We need the spring for the odd-numbered pins of an RJ45 socket. Datum: the panel's face at its mid-height, in the port's middle; y up, z rearward.

Its root goes from the front into a plastic plate between z = 15.2 and 17.0, through a hole 0.48 mm square at y = 6.9. It then passes a 0.9 mm hole in a circuit board that ends at z = 19.2, and is soldered there. The next hole in the same row is 2.04 mm away; neighbouring springs are at 1.02 mm.

At the front it may reach z = 1.6, in a slot 0.56 mm wide. Its free end rests on a sloping floor, underside at y = -0.16, z = 12.2. A plug entering below stops with its nose at z = 8.6, and its blades lift the spring by up to about 1 mm. It must press with at least 0.98 N on every plug in tolerance and carry 1.5 A. Dry rooms; 4.8 million a year.

The lift is large for so short a spring. The blades lift the sloping leg at most 6.7 mm from its knee. If only that length bent, 1 mm would strain it by at least 3 x 0.5 x 1 / (2 x 6.7²) = 1.7%, far beyond the yield of spring-hard CuSn8. So I form a hairpin: the upper leg runs back to the root and bends as well. I estimate 0.55% strain and 1.2 N on the lowest plug, both to be tested.

It is phosphor bronze, 0.48 x 0.5 mm, gold over nickel, from a progressive die. The inside bend radius is 1.5 mm, three thicknesses. The leg slopes at 18° when it rests on the floor, as drawn. The die forms it 1° more open, at 19°, so that it presses on the floor before a plug comes.

A shoulder 1.2 mm wide lets the tool push the contact home and stops it on the plate, with 0.84 mm left to the next shoulder. Just behind, a barb bites 0.05 mm into each side of the hole. The tail ends 1.2 mm past the board, and its tip is chamfered to find the hole.

The part in CadQuery (millimetres):

```python
"""Straight contact, drawn as it rests on the sloping floor.

x = 0 is the spring's own middle; y and z are from the brief's datum.
"""

import cadquery as cq
from math import cos, radians, sin, tan

BITE = 0.05
SHEET = 1.6
STANDOFF_L = 16
BOARD_Z = SHEET + STANDOFF_L
INSERT_L = 2.4
INSERT_Z = BOARD_Z - INSERT_L
CONTACT_W, CONTACT_T, CONTACT_R, TAIL = 0.48, 0.5, 1.5, 1.2
LEG_Y = 6.9
NOSE_Z = 2.2
KNEE_Y = 3.35
BEAM = 10.6
SLOPE = 18
BARB_Z, BARB_L, SHOULDER_W, SHOULDER_L, TAIL_POINT = INSERT_Z + 0.9, 0.8, 1.2, 0.6, 0.14
TIP_Y, TIP_Z = KNEE_Y - BEAM * sin(radians(SLOPE)), NOSE_Z + BEAM * cos(radians(SLOPE))
BOARD_T = 1.6
REAR_Z = BOARD_Z + BOARD_T
ROOT = [(CONTACT_W / 2, BARB_Z + BARB_L), (CONTACT_W / 2 + BITE, BARB_Z), (CONTACT_W / 2, BARB_Z), (CONTACT_W / 2, INSERT_Z),
        (SHOULDER_W / 2, INSERT_Z), (SHOULDER_W / 2, INSERT_Z - SHOULDER_L), (CONTACT_W / 2, INSERT_Z - SHOULDER_L)]

bend = CONTACT_R + CONTACT_T / 2  # centreline bend radius
setback = bend * tan(radians(90 - SLOPE) / 2)  # from the knee to the ends of its arc

path = (
    cq.Workplane("YZ")
    .moveTo(LEG_Y, REAR_Z + TAIL)
    .lineTo(LEG_Y, NOSE_Z + bend)
    .tangentArcPoint((LEG_Y - bend, NOSE_Z), relative=False)
    .lineTo(KNEE_Y + setback, NOSE_Z)
    .tangentArcPoint(
        (KNEE_Y - setback * sin(radians(SLOPE)), NOSE_Z + setback * cos(radians(SLOPE))),
        relative=False,
    )
    .lineTo(TIP_Y, TIP_Z)
)

root = (
    cq.Workplane("XZ", origin=(0, LEG_Y, 0))
    .polyline(ROOT + [(-x, z) for x, z in reversed(ROOT)])
    .close()
    .extrude(CONTACT_T / 2, both=True)
)

contact = (
    cq.Workplane("XY", origin=(0, LEG_Y, REAR_Z + TAIL))
    .rect(CONTACT_W, CONTACT_T)
    .sweep(path)
    .faces(">Z")
    .edges("|Y")
    .chamfer(TAIL_POINT)
    .union(root)
)

result = contact
```
